This arm rises from a socket on a trainer's column and reaches forward over the user, who holds it or hangs in a harness. From its foot: the socket is 145 mm deep with a 34.5 mm bore, the arm turns forward at 312 mm height, and its tip is 982 mm forward and 27 mm higher. A welded plug closes the tip and holds an eye, 25 mm further out, that carries 417 N rated and 981 N at worst, without lasting bend. A 10 mm lock pin crosses the socket at 54 mm height, from the side or from behind, to hold the arm straight or splayed outward by 19 degrees. A fixed M10 bolt at 22 mm, which crosses the socket 14 degrees inward of the rear, must limit its swing to 28 degrees, from straight outward. A 34 mm bore foam grip covers the tip. 150 a year.

Socket and grip fix the outside at 34 mm, so only wall and steel are free. At the socket's mouth the worst load gives 981 N × 1007 mm = 988 N m. With a 3.5 mm wall the section modulus is 2324 mm³, so the tube sees 425 MPa. S355 would stay bent. 42CrMo4, tempered to yield at 1000 MPa, has a factor of 2.3; the rated load gives 181 MPa.

The tube is bent soft, with a 90 mm radius, then drilled. It is quenched and tempered with its plug welded in, because welding afterwards would soften the tip, and then chrome plated. Within four hours of plating it is baked at 200 °C for 12 hours, because hydrogen from the bath can crack steel this strong.

Two 10.1 mm cross holes at 54 mm height, one from the side and one turned 19 degrees from the rear, match the pin's two directions. They lie deep in the socket, where little over a third of the moment is left. A 17.7 mm hole at 22 mm height gives the bolt its play and ends the swing.

The model, in build123d:

```python
"""Overhead arm left."""

import math
from collections import namedtuple
from build123d import *

Drilled = namedtuple("Drilled", "at along d depth thread sink reamed", defaults=[0, 0, False])
PITCH = {3: 0.5, 4: 0.7, 5: 0.8, 6: 1.0, 7: 0.75, 8: 1.25, 10: 1.5, 12: 1.75, 14: 1.5, 16: 1.5, 22: 1.0}
FORE = (0, -1, 0)


def sin(angle):
    return math.sin(math.radians(angle))


def cos(angle):
    return math.cos(math.radians(angle))


def tan(angle):
    return math.tan(math.radians(angle))


def polar(radius, angle):
    return radius * cos(angle), radius * sin(angle)


ARM_D, ARM_WALL, ARM_BEND_R = 34, 3.5, 90
ARM_Y = 942
ARM_KNEE_Z = 2258
ARM_TIP_Y = -40
ARM_RISE = 1.6
ARM_SPLAY = 19
ARM_STOP_Z = 22
ARM_STOP_HOLE = 17.7
ARM_FOOT_Z, ARM_LOCK_Z, LOCK_PIN = 1946, 2000, (10, 80)


def facing(at, z, x=None):
    """A place whose z axis points along z."""
    return Location(Plane(Vector(at), x_dir=x, z_dir=Vector(z)))


def half_section(points):
    """The sketch of a round piece, from (radius, z) points."""
    with BuildSketch(Plane.XZ) as sketch:
        with BuildLine():
            Polyline(*points, close=True)
        make_face()
    return sketch.sketch


def drill(holes):
    """Cuts drilled holes, with the drill's point, and their threads at the major diameter."""
    for hole in holes:
        r = (round(hole.d - PITCH[hole.d] + 0.01, 1) if hole.thread else hole.d) / 2
        mouth = [(hole.d / 2, 0), (hole.d / 2, hole.thread), (r, hole.thread)] if hole.thread else [(r, 0)]
        if hole.sink:
            mouth = [(hole.sink / 2, 0), (r, hole.sink / 2 - r)]
        shape = half_section([(0, 0), *mouth, (r, hole.depth), (0, hole.depth + r / tan(59))])
        add(Solid.revolve(shape.face(), 360, Axis.Z).moved(facing(hole.at, hole.along)), mode=Mode.SUBTRACT)


def elbow(before, corner, after, radius):
    """Start, middle and end of the arc that rounds a corner, and its centre."""
    a, b = (before - corner).normalized(), (after - corner).normalized()
    half, inward = a.get_angle(b) / 2, (a + b).normalized()
    centre = corner + inward * (radius / sin(half))
    return corner + a * (radius / tan(half)), centre - inward * radius, corner + b * (radius / tan(half)), centre


def bent(corners, radii):
    """The centre line of a bent tube."""
    edges, here = [], corners[0]
    for k, radius in enumerate(radii):
        start, middle, end, _ = elbow(*corners[k:k + 3], radius)
        edges += [Edge.make_line(here, start), Edge.make_three_point_arc(start, middle, end)]
        here = end
    return edges + [Edge.make_line(here, corners[-1])]


def hose(edges, d, inner=0, mode=Mode.ADD):
    with BuildSketch(Plane(edges[0] @ 0, z_dir=edges[0] % 0)) as sketch:
        Circle(d / 2)
        if inner:
            Circle(inner / 2, mode=Mode.SUBTRACT)
    sweep(sketch.sketch, Wire(edges), mode=mode)


def arm_line():
    """An overhead arm, from its foot in the socket."""
    rise, reach = ARM_KNEE_Z - ARM_FOOT_Z, ARM_Y - ARM_TIP_Y
    return [Vector(0, 0, 0), Vector(0, 0, rise), Vector(0, -reach, rise + reach * tan(ARM_RISE))], [ARM_BEND_R]


def arm_holes(side):
    """The lock pin goes through arm and socket from the side when the arms are parallel, and from behind when they are splayed for the harness"""
    return [Drilled((0, ARM_D / 2, ARM_STOP_Z), FORE, ARM_STOP_HOLE, ARM_D + 1),
            *(Drilled((*polar(ARM_D / 2, way), ARM_LOCK_Z - ARM_FOOT_Z), (*polar(-1, way), 0), LOCK_PIN[0] + 0.1, ARM_D + 1) for way in (0, 90 - side * ARM_SPLAY))]


side = -1

with BuildPart() as arm:
    hose(bent(*arm_line()), ARM_D, ARM_D - 2 * ARM_WALL)
    drill(arm_holes(side))

result = arm.part
```
